Two reading lights on a wall lamp each need a shade, 4,000 a year in all, that throws light down and hides the bulb from people across the room. Depths count from the outside of its top. A lampholder, 28 mm across, is clamped through the top's centre by an M10 x 1 grip with a 0.9 mm washer inside, and holder and bulb together reach 113 mm below that washer's seat. The bulb is 45 mm across and gives 25 W. The shade hangs by one side on a nearly level stud, square to that side, 44 mm down it from the top. A 12.7 mm flange turns in the sheet there, and a 22 mm washer is brazed inside. The stud and its nut reach 16 mm inward. Weight matters, as the shade hangs at the end of a long arm: 0.3 kg at most.

A cone can be spun over a simple former, so no press die is needed. I spin DC01 to 0.61 mm, mill the mouth, drill, and coat it black outside and white inside after brazing. About 52,000 mm² of sheet weighs 0.25 kg.

The top is 44 across and the sides open at 23° to the axis. Since the stud is square to the side and nearly level, the shade's axis leans outward by about 20°. The mouth is therefore cut at 19°, which brings it back to nearly level.

The short side, next to the stud, is 126 long and ends 116 below the top; the bulb ends at 113.5. The far side is 188 long and screens the room. The mouth measures 176 the long way, and the bulb stays about 33 mm from the sheet.

A 10.3 hole in the top takes the grip, and a 13 hole in the side clears the flange. The top's corner has a 2 mm radius.

CAD program (FreeCAD, mm):

```python
"""Shade. Top on z = 0, opening toward +z, short side toward -x."""

from math import cos, radians, sin
import FreeCAD as App
import Part
from FreeCAD import Vector

M10_HOLE = 10.3  # clears the M10 x 1 lamp thread
FLANGE_HOLE = 13
TOP_D, CONE, SLANT, SHORT_SIDE, MOUNT_AT, TOP_R = 44, 23, 19, 126, 44, 2
SHADE_T = 0.61


def on_cone(s):
    """Radius and depth of the shade's outside, s along its side."""
    return TOP_D / 2 + s * sin(radians(CONE)), s * cos(radians(CONE))


MOUNT = Vector(-on_cone(MOUNT_AT)[0], 0, on_cone(MOUNT_AT)[1])
MOUNT_DIR = Vector(cos(radians(CONE)), 0, sin(radians(CONE)))
MOUTH = Vector(-on_cone(SHORT_SIDE)[0], 0, on_cone(SHORT_SIDE)[1])
MOUTH_DIR = Vector(-sin(radians(SLANT)), 0, cos(radians(SLANT)))

rim, depth = on_cone(2 * SHORT_SIDE)
above_mouth = Part.makeCylinder(4 * SHORT_SIDE, 4 * SHORT_SIDE, MOUTH, MOUTH_DIR)
flange_hole = Part.makeCylinder(FLANGE_HOLE / 2, 4, MOUNT - MOUNT_DIR * 2, MOUNT_DIR)
lamp_hole = Part.makeCylinder(M10_HOLE / 2, 2, Vector(0, 0, -1))

shade = Part.makeCone(TOP_D / 2, rim, depth)
shade = shade.makeFillet(TOP_R, [e for e in shade.Edges if e.BoundBox.ZMax < 0.01])
open_face = max(shade.Faces, key=lambda f: f.CenterOfMass.z)
shade = shade.makeThickness([open_face], -SHADE_T, 1e-3)
shade = shade.cut(above_mouth).cut(lamp_hole).cut(flange_hole)

result = shade
Part.show(result)
```
